A two-bladed folding propeller has its blade roots on posts that stand on a bar. This part closes the top of the hub and ties the posts' free ends together.

From the propeller's axis:

- Posts of 8 mm at 30 mm either side, each with an M5 thread in its end.
- A middle block with two M4 screws passing through, 11.5 mm either side.
- Posts and block end in one plane.
- A disc spring 16 mm wide lies round each post and presses against this part.
- Each blade pulls outward on its post with about 1 kN at 3,300 rpm.
- Wet with spray; 800 a year.

Since posts and block end in one plane, a flat plate is enough, cut by laser from 2 mm aluminium sheet with no further forming.

It is 80 mm long and 20 mm wide with round ends, so it covers the 16 mm springs with 2 mm to spare. The holes are 5.3 mm over the posts and 4.5 mm over the block, which leaves the screws a little play and lets the plate settle before they are tightened.

Clamped down, it shares the blades' pull with the bar. Its weakest section is at the 8 mm hole in the middle, with 12 x 2 = 24 mm². Even if it took the whole 1 kN, that would be 42 MPa, far below what 6061-T6 bears.

The part in build123d (millimetres):

```python
"""Blade plate."""

from build123d import *

BAR_SCREW = 11.5
PIVOT_R = 30
BAR_W = 18
PLATE_T = 2
CUT = Mode.SUBTRACT
CLEAR = {3: 3.4, 4: 4.5, 5: 5.5, 6: 6.6}

with BuildPart() as p:
    with BuildSketch():
        SlotOverall(2 * PIVOT_R + BAR_W + 2, BAR_W + 2)
        Circle(4, mode=CUT)
        with Locations((-BAR_SCREW, 0), (BAR_SCREW, 0)):
            Circle(CLEAR[4] / 2, mode=CUT)
        with Locations((-PIVOT_R, 0), (PIVOT_R, 0)):
            Circle(2.65, mode=CUT)
    extrude(amount=PLATE_T)

result = p.part
```
